The two rails of a lift mast need a tie at the top, on the side away from the forks. Sixty a year.

Datum is the rails' centreline and their top ends. The rails' outer faces are 534 mm apart. Each is 12 mm thick there and has four M10 threads, 25 mm either side of the centreline, 18 and 76 mm down. The rails reach 50 mm ahead of the centreline. At full lift, pulleys rise between them and stick out 68 mm ahead, and a bundle of cables has to cross in front of the pulleys.

A shelf with a signal unit is to be welded on top of the tie, with the unit centred 124 mm ahead. Cornering with a raised load pushes one rail outward with about 400 N. The tie must come off so that the carriage can be lifted out.

The tie has to go round the pulleys, so it is a U: a web in front and an arm along the outside of each rail. One sheet of S235, 6 mm thick, gives this with two bends and no welds of its own.

Inside, the U measures 534 mm and sits on the rails' outer faces. The web's inner face is 120 mm ahead of the centreline. That leaves 52 mm in front of the pulleys for cables, and puts the web right under the signal unit.

The height is 95 mm, which takes both rows of screws. Eight 11 mm holes suit M10 screws that go through 6 mm of sheet into 12 mm of rail. With them out, the head pulls off forwards.

A 400 N push bends an arm over 98 mm to the first screws: 39 N m on 570 mm³ is 69 MPa. The bends have an 8 mm inside radius.

The model, in OpenSCAD:

```openscad
/*
Mast head.

x runs across the rails from midway between them, -y is ahead, z is up. The rails' centreline is at y = -55 and their top ends at z = 1838.
*/

$fn = 96;

CLEAR_10 = 11;
RAIL_X = 267;
RAIL_Y = -55;
RAIL_H = 100;
MAST_TOP = 1838;
HEAD_Y = -181;
HEAD_H = 95;
HEAD_T = 6;
HEAD_R = 14;  // outside of the bends
HEAD_BOLTS = [for (y = [-80, -30], z = [1762, 1820]) [y, z]];
eps = 0.1;

x = RAIL_X + HEAD_T;
back = RAIL_Y + RAIL_H / 2;

// Area from front to back, with its two front corners rounded.
module rounded_front(half_width, front, back, r) {
    hull() {
        for (side = [-1, 1])
            translate([side * (half_width - r), front + r])
                circle(r);
        translate([-half_width, back - 1])
            square([2 * half_width, 1]);
    }
}

// Section of the bent sheet.
module head_section() {
    difference() {
        rounded_front(x, HEAD_Y, back, HEAD_R);
        rounded_front(x - HEAD_T, HEAD_Y + HEAD_T, back + eps, HEAD_R - HEAD_T);
    }
}

module head() {
    difference() {
        translate([0, 0, MAST_TOP - HEAD_H])
            linear_extrude(HEAD_H)
                head_section();
        for (p = HEAD_BOLTS)
            translate([0, p[0], p[1]])
                rotate([0, 90, 0])
                    cylinder(h = 2 * (x + eps), d = CLEAR_10, center = true);
    }
}

head();
```
